A 190 g block camera, 46 mm wide, looks forward over a robot's gripper and needs a holder on each side. It is fixed to the flat front face of a bearing block, which has M4 threads 14 mm to either side of the middle. Measured forward from that face and at the same height as those threads, the camera begins at 8 mm and has M3 threads in each flank at 22 and 56 mm. A hood's lower edge passes 10 mm above this line, and a clamp that turns with the wrist sweeps up to 14 mm below it. The arm gets knocks and rain. With 60 robots a year, 120 are needed.

An angle of 3 mm 5052 does the job: a foot on the block and a wing along the camera's flank. The wing is 18 mm high, centred on the screw line, which leaves 1 mm under the hood and 5 mm over the clamp. It stands on edge against the camera's weight, so it is stiff where it matters.

Because the angle is symmetrical about the screw line, it can be turned over, and the same part fits left and right. The two feet stop 2 mm short of the middle. With a 4 mm screw head on the 3 mm foot, 1 mm is left to the camera's back.

The blank is laser-cut and bent once, with a 3 mm inner radius. The foot's 4.5 mm hole ends only 3.75 mm from the bend, which would pull it oval, so it is drilled afterwards.

The model, in CadQuery:

```python
"""Camera bracket. An angle on each side of the camera; it is the same either way up.

x runs forward, and the block's front face lies at x = 300; y = 0 is the screw line, z = 0 the camera's middle.
"""

import cadquery as cq

CLEAR = {3: 3.4, 4: 4.5, 5: 5.5, 6: 6.6, 8: 9, 10: 11}  # clearance holes
FRONT_BLOCK = 272
FRONT_BLOCK_T = 28
HOUSING_FRONT = FRONT_BLOCK + FRONT_BLOCK_T
CAMERA = 46
WING_T = 3
WING_H = 18
WING_TO = 364
WING_HOLES = (322, 356)
WING_FOOT, WING_FOOT_SCREW = 2, 14  # from the middle

inside, t = CAMERA / 2, WING_T

bracket = (
    cq.Workplane("XZ")
    .moveTo(HOUSING_FRONT, WING_FOOT)
    .lineTo(HOUSING_FRONT, inside - t)
    .tangentArcPoint((HOUSING_FRONT + 2 * t, inside + t), relative=False)
    .lineTo(WING_TO, inside + t)
    .lineTo(WING_TO, inside)
    .lineTo(HOUSING_FRONT + 2 * t, inside)
    .tangentArcPoint((HOUSING_FRONT + t, inside - t), relative=False)
    .lineTo(HOUSING_FRONT + t, WING_FOOT)
    .close()
    .extrude(WING_H / 2, both=True)
)
bracket = (
    bracket.faces(">Z")
    .workplane(origin=(0, 0, 0))
    .pushPoints([(x, 0) for x in WING_HOLES])
    .hole(CLEAR[3])
)
bracket = (
    bracket.faces("<X")
    .workplane(origin=(HOUSING_FRONT, 0, WING_FOOT_SCREW))
    .hole(CLEAR[4], t)
)

result = bracket
```
